This ring closes the back of a planetary gearbox and holds the input shaft's bearing. The datum is its 80 mm rear face; plus is toward the output.

- At 0: a motor adapter with a 52 H6 bore and four M4 screws on a 62 mm circle, on the diagonals, reaching 6 mm in.
- At 10.3: the barrel, bore 65 H6, with six M3 threads on a 72 mm circle from 0°, and two 4 mm dowels on that circle at -22.5° and 157.5°, standing 4 mm out.
- Bearing 47 x 9, from -1.7 to 7.3. A circlip on the shaft turns behind it, 38.6 mm across its lugs; a 34 mm shaft flange turns in front, up to 8.8.
- Shaft seal 40 x 5, on a 22 mm track from 9 to 17.
- Other turning parts start at -6.0 and at 15.3.

It carries the motor's weight and 45 N m in an emergency stop, at -25 to 90 °C. Grease must stay in. 2,000 a year.

The adapter and the bearing must share one axis, so the 51.98 mm boss and the 46.99 mm bearing seat are turned in one chucking, in aluminium 6061-T6. The boss is 5.5 mm long and stops 0.5 mm short of the parts that turn behind it.

A lugless snap ring in a 48.2 mm groove holds the bearing. An ordinary bore circlip has lugs that reach in to about 37 mm and would strike the shaft's circlip. The boss keeps 1.9 mm of wall outside the groove.

In front, a 37 mm step clears the shaft's flange and stops the seal, which enters a 40 mm bore from the gear side. The 64.98 mm spigot is 4.3 mm long, 0.7 mm short of the next turning part, and has an O-ring groove. M3 heads sink 4.3 mm and clamp 6 mm. The dowel holes are blind, so the dowels cannot work out.

The part in CadQuery (millimetres):

```python
"""Rear ring."""

import math
import cadquery as cq

FRAME = 80  # across the adapter's flats, and the diameter of the round body
EDGE = 0.5  # chamfer of the outer edges
LEAD = 0.3  # lead-in of small seats and holes
SPIGOT_FIT = 0.02  # taken off the boss and the front spigot, which slide into the adapter and the barrel
SEAT_FIT = 0.01  # the interference of the bearing's outer ring in its seat
PITCH = {3: 0.5, 4: 0.7, 5: 0.8, 6: 1.0}
CLEAR = {3: 3.4, 4: 4.5, 5: 5.3}
COUNTERBORE = {3: 6, 4: 7.5, 5: 9}
RUN_OUT = 2.5  # pitches of tap hole below a blind thread
POINT = 140  # angle of the drills' points
REAM_STOCK, REAM_ROOM = 0.2, 1  # a reamed hole is drilled so much smaller and deeper
CARRIER_BEARING = (50, 65, 7, 24, 3.97, 0.3)  # 6810-2Z C3, behind the planets: its outer ring floats in the steel barrel
INPUT_BEARING = (30, 47, 9, 14, 4.8, 0.3)  # 6906-2RS C3: the sun overhangs it, and settles between the planets
ABUTMENT_D, SHIELD_RELIEF = 42, 1  # the shoulder under the bearing's 47 mm outer ring
SNAP_T = 1.5
SNAP_GROOVE = 48.2
GROOVE_PLAY = 0.1  # a groove is so much wider than its ring
SEAL_D, SEAL_W, SEAL_SUNK, SEAL_STOP_D = 40, 5, 0.3, 37  # the shaft seal, and the step that stops it
GLAND_W = 1.4
GLAND_DEPTH = 0.8
GLAND_FROM_FACE = 1.2
ADAPTER_L = 33.7
ADAPTER_BORE = 52
ADAPTER_PCD = 62
ADAPTER_SCREWS = 4
DIAGONAL = 45  # the threads for the adapter's screws lie on the diagonals
BARREL_X = 44
REAR_REGISTER_D = CARRIER_BEARING[1]
SCREW = 4
SCREW_GRIP = 6
REAR_SCREW, REAR_SCREWS, REAR_PCD = 3, 6, 72  # this joint bears only the motor's weight and torque
DOWEL_D = 4
REAR_DOWEL_ANGLE = -22.5
DOWEL_SLIP, DOWEL_POCKET = 0.03, 4.5  # the dowels' holes in this ring, which shut them in
REAR_L = BARREL_X - ADAPTER_L
BOSS_D, BOSS_L = ADAPTER_BORE - SPIGOT_FIT, 5.5  # it centres the adapter
REAR_SPIGOT_D, REAR_SPIGOT_L = REAR_REGISTER_D - SPIGOT_FIT, 4.3
INPUT_BEARING_X = 32
INPUT_SEAT_D = INPUT_BEARING[1] - SEAT_FIT  # K7: a light press, which leaves the C3 bearing 0.012 of play
ADAPTER_THREAD_L = 7
REAR_SEAT_Z = INPUT_BEARING_X + INPUT_BEARING[2] - ADAPTER_L
SNAP_GROOVE_Z = INPUT_BEARING_X - ADAPTER_L - SNAP_T - GROOVE_PLAY
INPUT_SEAL_Z = REAR_L + REAR_SPIGOT_L - SEAL_SUNK - SEAL_W


def turned(points):
    """The solid turned about the Z axis from a half section of (diameter, height)."""
    return (
        cq.Workplane("XZ")
        .polyline([(d / 2, z) for d, z in points])
        .close()
        .revolve(360, (0, 0), (0, 1))
    )


def point_length(d):
    return d / 2 / math.tan(math.radians(POINT / 2))


def finished_hole(d, depth, drill, drilled):
    """A hole with a chamfered mouth, below the origin, and the deeper drilled hole under it."""
    return turned([
        (0, 0),
        (d + 2 * LEAD, 0),
        (d, -LEAD),
        (d, -depth),
        (drill, -depth),
        (drill, -drilled),
        (0, -drilled - point_length(drill)),
    ]).val()


def tapped_hole(d, depth):
    return finished_hole(d, depth, d - PITCH[d], depth + RUN_OUT * PITCH[d])


def dowel_hole(d, depth):
    return finished_hole(d, depth, round(d) - REAM_STOCK, depth + REAM_ROOM)


end = REAR_L + REAR_SPIGOT_L
gland_d = REAR_REGISTER_D - 2 * GLAND_DEPTH
gland_z = REAR_L + GLAND_FROM_FACE
snap_end = SNAP_GROOVE_Z + SNAP_T + GROOVE_PLAY

ring = turned([
    # outside, from the boss to the spigot
    (BOSS_D - 2 * EDGE, -BOSS_L),
    (BOSS_D, -BOSS_L + EDGE),
    (BOSS_D, 0),
    (FRAME, 0),
    (FRAME, REAR_L - EDGE),
    (FRAME - 2 * EDGE, REAR_L),
    (REAR_SPIGOT_D, REAR_L),
    (REAR_SPIGOT_D, gland_z),
    (gland_d, gland_z),
    (gland_d, gland_z + GLAND_W),
    (REAR_SPIGOT_D, gland_z + GLAND_W),
    (REAR_SPIGOT_D, end - LEAD),
    (REAR_SPIGOT_D - 2 * LEAD, end),
    # inside, from the seal back to the bearing's seat
    (SEAL_D + 2 * EDGE, end),
    (SEAL_D, end - EDGE),
    (SEAL_D, INPUT_SEAL_Z),
    (SEAL_STOP_D, INPUT_SEAL_Z),
    (SEAL_STOP_D, REAR_SEAT_Z + SHIELD_RELIEF),
    (ABUTMENT_D, REAR_SEAT_Z + SHIELD_RELIEF),
    (ABUTMENT_D, REAR_SEAT_Z),
    (INPUT_SEAT_D, REAR_SEAT_Z),
    (INPUT_SEAT_D, snap_end),
    (SNAP_GROOVE, snap_end),
    (SNAP_GROOVE, SNAP_GROOVE_Z),
    (INPUT_SEAT_D, SNAP_GROOVE_Z),
    (INPUT_SEAT_D, -BOSS_L + LEAD),
    (INPUT_SEAT_D + 2 * LEAD, -BOSS_L),
])

# The faces from which holes go in: one looks toward the motor, the other toward the output
motor_face = cq.Workplane("XY").workplane(invert=True)
output_face = cq.Workplane("XY", origin=(0, 0, REAR_L))

thread = tapped_hole(SCREW, ADAPTER_THREAD_L)
dowel = dowel_hole(DOWEL_D + DOWEL_SLIP, DOWEL_POCKET)

ring = (
    ring.copyWorkplane(motor_face)
    .polarArray(REAR_PCD / 2, 0, 360, REAR_SCREWS)
    .cboreHole(CLEAR[REAR_SCREW], COUNTERBORE[REAR_SCREW], REAR_L - SCREW_GRIP)
)
ring = (
    ring.copyWorkplane(motor_face)
    .polarArray(ADAPTER_PCD / 2, DIAGONAL, 360, ADAPTER_SCREWS)
    .cutEach(lambda loc: thread.moved(loc), True)
)
ring = (
    ring.copyWorkplane(output_face)
    .polarArray(REAR_PCD / 2, REAR_DOWEL_ANGLE, 360, 2)
    .cutEach(lambda loc: dowel.moved(loc), True)
)

result = ring
```
